A motor's winding heads run close to an earthed aluminium housing. Each head is pressed to 119.2 mm outside diameter and stands 22.1 mm out of the stator stack. Around it the housing's bore is 123 mm at the tightest, and that bore ends 24.5 mm from the stack. Insulation is needed between the two all the way round, for a winding on 480 V mains at up to 140 °C. It must also guard the wires while the hot housing is lowered over the stator through a 125 mm bore. The head is varnished with this part already on it. There are two heads in a motor and 5,000 motors a year.

Between head and bore there is 1.9 mm. Air alone would insulate only as long as no wire stands proud, so I put a solid wall there: a ring of class F polyester film faced with aramid paper, die-cut as a strip, rolled hot and glued shut. It is closed because the housing is equally near all the way round.

The inner radius is 59.65 mm, 0.05 mm over the pressed head, so the sleeve sits close and the varnish can bond it. At 0.5 mm the film is stiff enough to slide over the head, and it leaves 1.35 mm to the 123 mm bore for the housing to pass.

It is 23.5 mm long. Starting on the stack, it stands 1.4 mm past the top of the head and stops 1 mm before the end of the bore.

The part in build123d (millimetres):

```python
"""Head sleeve."""

from functools import cache
from build123d import *

OUTER_TIER = (52.2, 59.6)
SLEEVE_R, SLEEVE_T, SLEEVE_L = OUTER_TIER[1] + 0.05, 0.5, 23.5


def shape(corners, plane=Plane.XY):
    """A sketch through corners (x, y), or (x, y, radius) where they are rounded."""
    area = sum(a[0] * b[1] - b[0] * a[1] for a, b in zip(corners, [*corners[1:], corners[0]]))
    with BuildSketch(plane) as sketch:
        Polygon(*[corner[:2] for corner in corners][::1 if area > 0 else -1], align=None)
        for x, y, radius in (corner for corner in corners if len(corner) == 3):
            fillet(sketch.vertices().sort_by_distance((x, y, 0))[0], radius)
    return sketch.sketch


def section(corners):
    """The half section of a round piece through corners (radius, z)."""
    return shape(corners, Plane.XZ)


def ring(bore, outside, start, end):
    return section([(bore / 2, start), (outside / 2, start), (outside / 2, end), (bore / 2, end)])


@cache
def make_head_sleeve():
    """Insulates a winding head from the housing, and guards it on its way in; z = 0 on the stack."""
    with BuildPart() as sleeve:
        revolve(ring(2 * SLEEVE_R, 2 * (SLEEVE_R + SLEEVE_T), 0, SLEEVE_L), Axis.Z)
    return sleeve.part


result = make_head_sleeve()
```
